- The tool table of an enclosed linear axis; it reaches through a slot in the housing's top.
- Datum: h from the housing's underside, x and y from the table's middle.
- Tool: on h 122; twelve M6 at x ±20, ±60 and ±100, y ±43; two 5 mm dowels at x 0, y ±43.
- Saddle: top at h 76; M5 at x ±74 and ±90, y ±22; 5 mm dowels at (82, 22) and (-82, -22).
- Housing: top at h 100, slot 58 wide.
- Dust strip: 66 wide, passes through the table; it leaves h 100 at x ±140 and is level at h 110 within x ±66.
- Belt: 30 wide, up to h 82.2. Its clamps and screws fill x ±56, y ±27, up to h 90.
- In the channel: two sliding bars, 67.8 x 9.8, at x ±57, up to h 110, each on two M3 at y ±15; a cover, 75 wide and 1.5 thick, up to h 120; at each end a deflector's tongue, drawn to the +y wall by M3 cap screws from outside, at x ±92 and ±109, h 113.5.
- Home switch's flag: on the -y side, at y -49; two M3 at x ±12, h 110.
- Loads: 400 N down, 436 N along x; 17.8 kN along x at h 122 in an emergency stop.
- Make 400 a year, for dusty halls.

The strip has to cross the piece that joins tool and saddle, so the table is a trough. A channel 72 mm wide with its floor at h 108 lets the strip over the neck. Beyond x ±68 the channel opens downward, where the strip returns to the housing. Two pockets in the floor take sliding bars, and grooves above hold a cover.

It is milled from one block of 6061, 230 x 100 mm on top. The neck is 54 mm wide, 2 mm clear of the slot on each side, and is hollowed to h 91 over the belt clamps.

A 7 mm floor, 136 mm long, joins the side rails to the neck. With 400 N on one row of holes it bends at 400 x 16 / 1,000 = 6 MPa, pockets deducted.

In an emergency stop, 17.8 kN acts 46 mm above the saddle: 820 N m. Over 164 mm between screw groups that is 5 kN, or 1.3 kN for each M5.

The same 17.8 kN pushes the table along the saddle. Eight M5, tightened to 6 kN each, hold 8 x 6 x 0.15 = 7.2 kN by friction. The other 10.6 kN falls on the two dowels, 5.3 kN each: 270 MPa in shear, and 177 MPa on the 5 x 6 mm where each bears on the table. The aluminium stands that, but soft dowels can yield, so they must be hardened.

The part in build123d (millimetres):

```python
"""Carriage. The table and its neck; z = 0 is the housing's underside."""

from build123d import *

WIDTH = 100
SIDE = WIDTH / 2
PITCH = {3: 0.5, 4: 0.7, 5: 0.8, 6: 1}
CLEAR = {3: 3.4, 4: 4.5, 5: 5.5, 6: 6.6}
COUNTERBORE = {3: 6, 4: 8, 5: 9.5, 6: 11}
SLIP = 0.02
REAMED = 0.2
DOWEL_HOLE = 7
DECK_H = 35
BLOCK_TOP = 30
TABLE_LENGTH, TABLE_UNDER_H, TABLE_H = 230, 101, 122
TABLE_ROW, TABLE_HOLE_PITCH, TABLE_HOLE_Y, TABLE_THREAD, TABLE_DOWEL = 6, 40, 43, 12, 5
TABLE_HOLES = [((k - (TABLE_ROW - 1) / 2) * TABLE_HOLE_PITCH, s * TABLE_HOLE_Y) for k in range(TABLE_ROW) for s in (-1, 1)]
TABLE_DOWELS = [(0, s * TABLE_HOLE_Y) for s in (-1, 1)]
CHANNEL_WIDTH = 72
CHANNEL_FLOOR_H, WING_LENGTH, WING_R = 108, 136, 5.5
NECK_WIDTH, NECK_STEP_H = 54, 92
BELT_WAY_WIDTH, BELT_WAY_H = 34, 84
HOLDER_ROOM, HOLDER_ROOM_H = 116, 91
NECK_SCREWS = [(s * x, y) for s in (-1, 1) for x in (74, 90) for y in (-22, 22)]
NECK_DOWEL_D, NECK_DOWELS = 5, [(s * 82, s * 22) for s in (-1, 1)]
TOP_COVER_H = 120
GROOVE_SPAN = 75.6
GROOVE_WIDTH = 2
GROOVE_H = TOP_COVER_H - GROOVE_WIDTH
BAR_X, BAR_LENGTH, BAR_WIDTH, BAR_SUNK = 57, 68, 10, 3  # sliding bars
BAR_SCREW_YS = (-15, 15)
BAR_H, BAR_SCREWS = CHANNEL_FLOOR_H - BAR_SUNK, [(s * BAR_X, y) for s in (-1, 1) for y in BAR_SCREW_YS]
TONGUE_SCREW_XS, TONGUE_SCREW_H, TONGUE_SCREW_SUNK = (-23, -6), 113.5, 3.5  # from the table's end
SADDLE_THICK = 11
SADDLE_UNDER_H = DECK_H + BLOCK_TOP
SADDLE_H = SADDLE_UNDER_H + SADDLE_THICK
FLAG_SEAT_LENGTH, FLAG_SEAT_DEPTH, FLAG_SEAT_H = 60, 1, 115
FLAG_SEAT_R = 3  # round corners
FLAG_SCREW_XS, FLAG_SCREW_H = (-12, 12), 110
DOWN = (0, 0, -1)
NEAR = (0, -1, 0)
FAR = (0, 1, 0)
UNDER = (Align.CENTER, Align.CENTER, Align.MAX)
CUT = Mode.SUBTRACT


def facing(way, x, y, z):
    """A place on a face that looks that way."""
    return Location(Plane((x, y, z), x_dir=(0, 1, 0) if abs(way[0]) == 1 else (1, 0, 0), z_dir=way))


def block(xs, ys, zs, mode=Mode.ADD):
    with Locations((min(xs), min(ys), min(zs))):
        Box(*(abs(b - a) for a, b in (xs, ys, zs)), align=Align.MIN, mode=mode)


def bore(places, d, depth):
    with Locations(*places):
        Cylinder(d / 2, depth, align=UNDER, mode=CUT)


def drill(places, d, depth):
    """Blind holes that end in the drill's point."""
    bore(places, d, depth)
    with Locations(*(place * Pos(0, 0, -depth) for place in places)):
        Cone(0, d / 2, 0.3 * d, align=UNDER, mode=CUT)


def tap(places, m, depth):
    """Blind threads, drilled three pitches deeper."""
    drill(places, m - PITCH[m], depth + 3 * PITCH[m])
    bore(places, m, depth)


def ream(places, d, depth):
    """Blind holes for dowels, drilled a little smaller and deeper."""
    drill(places, round(d) - REAMED, depth + 1)
    bore(places, d, depth)


def counterbore(places, m, sunk, depth):
    bore(places, CLEAR[m], depth)
    bore(places, COUNTERBORE[m], sunk)


ends, channel = (-TABLE_LENGTH / 2, TABLE_LENGTH / 2), (-CHANNEL_WIDTH / 2, CHANNEL_WIDTH / 2)
with BuildPart() as carriage:
    block(ends, (-SIDE, SIDE), (TABLE_UNDER_H, TABLE_H))
    block(ends, (-NECK_WIDTH / 2, NECK_WIDTH / 2), (SADDLE_H, TABLE_UNDER_H))
    # The strip's channel, open downward at both ends, and the grooves for the top cover
    block(ends, channel, (CHANNEL_FLOOR_H, TABLE_H), CUT)
    with BuildSketch(Plane.XY.offset(NECK_STEP_H)):
        with GridLocations(TABLE_LENGTH, 0, 2, 1):
            RectangleRounded(TABLE_LENGTH - WING_LENGTH, CHANNEL_WIDTH, WING_R)
    extrude(amount=CHANNEL_FLOOR_H - NECK_STEP_H, mode=CUT)
    block(ends, (-GROOVE_SPAN / 2, GROOVE_SPAN / 2), (GROOVE_H, GROOVE_H + GROOVE_WIDTH), CUT)
    with BuildSketch(Plane.XY.offset(CHANNEL_FLOOR_H)):
        with GridLocations(2 * BAR_X, 0, 2, 1):
            SlotOverall(BAR_LENGTH, BAR_WIDTH, rotation=90)
    extrude(amount=-BAR_SUNK, mode=CUT)
    tap([Pos(x, y, BAR_H) for x, y in BAR_SCREWS], 3, 7)
    # The neck straddles the belt and its holder.
    block(ends, (-BELT_WAY_WIDTH / 2, BELT_WAY_WIDTH / 2), (SADDLE_H, BELT_WAY_H), CUT)
    block((-HOLDER_ROOM / 2, HOLDER_ROOM / 2), channel, (SADDLE_H, HOLDER_ROOM_H), CUT)
    bore([Pos(x, y, NECK_STEP_H) for x, y in NECK_SCREWS], CLEAR[5], NECK_STEP_H - SADDLE_H)
    ream([facing(DOWN, x, y, SADDLE_H) for x, y in NECK_DOWELS], NECK_DOWEL_D + SLIP, DOWEL_HOLE)
    # Holes for the load
    tap([Pos(x, y, TABLE_H) for x, y in TABLE_HOLES], 6, TABLE_THREAD)
    ream([Pos(x, y, TABLE_H) for x, y in TABLE_DOWELS], TABLE_DOWEL, 2 * TABLE_DOWEL)
    counterbore([facing(FAR, s * (TABLE_LENGTH / 2 + x), SIDE, TONGUE_SCREW_H) for s in (-1, 1) for x in TONGUE_SCREW_XS], 3, TONGUE_SCREW_SUNK, SIDE - CHANNEL_WIDTH / 2)
    with BuildSketch(Plane.XZ.offset(SIDE)):
        with Locations((0, TABLE_UNDER_H)):
            RectangleRounded(FLAG_SEAT_LENGTH, 2 * (FLAG_SEAT_H - TABLE_UNDER_H), FLAG_SEAT_R)
    extrude(amount=-FLAG_SEAT_DEPTH, mode=CUT)
    tap([facing(NEAR, x, FLAG_SEAT_DEPTH - SIDE, FLAG_SCREW_H) for x in FLAG_SCREW_XS], 3, 7)

result = carriage.part
```
